Each end of a slider carries a soft rubber wiper that needs a stiff backing. The same plate has to hold the tips of two ball-retaining wires in place.

Working from the middle at ball height: M3 button screws, heads 5.7 across, go through at ±5.5 and clamp the plate on two collars of 5.6. The wire tips, 0.8 across, stand at ±21.5 and reach 1.3 mm beyond the rubber. Fixed walls pass at ±24.5, and there is 5.5 mm free above and 6 below. The rubber's lobes reach further out, into the raceways. The plate is the outermost piece and meets grease and dust first. Two per slide, 2,000 a year.

The plate must never touch the hardened raceways, so it does not follow the rubber's lobes. It is a plain 47 x 10 mm rectangle with 1 mm corners, 1 mm clear of each wall.

Sheet of 0.76 mm gives the rubber a flat back, and the wire tips still stand through it by about 0.5 mm. Their holes are 1.0 mm, only 0.1 mm clear all round, because these holes help to keep the wires from wandering. That leaves 1.5 mm of metal to the plate's end. The screw holes are an ordinary 3.4 mm.

Stainless 304 needs no coating where grease and dust collect. Laser cutting makes the outline and all four holes in one pass without a tool, and tumbling takes off the edges.

The model, in build123d:

```python
"""Wiper plate."""

from build123d import *

CLEAR = {2.5: 2.9, 3: 3.4, 4: 4.5, 5: 5.5}
WIRE_D = 0.8
WIRE_TIP_X = 21.5
RACE_W = 47
RACE_H = 10
CAP_R = 1
CAP_SCREW_X = 5.5
WIPER_PLATE_T = 0.76
PLATE_EYE = WIRE_D + 0.2

with BuildPart() as plate:
    with BuildSketch():
        RectangleRounded(RACE_W, RACE_H, CAP_R)
        with GridLocations(2 * CAP_SCREW_X, 0, 2, 1):
            Circle(CLEAR[3] / 2, mode=Mode.SUBTRACT)
        with GridLocations(2 * WIRE_TIP_X, 0, 2, 1):
            Circle(PLATE_EYE / 2, mode=Mode.SUBTRACT)
    extrude(amount=WIPER_PLATE_T)

result = plate.part
```
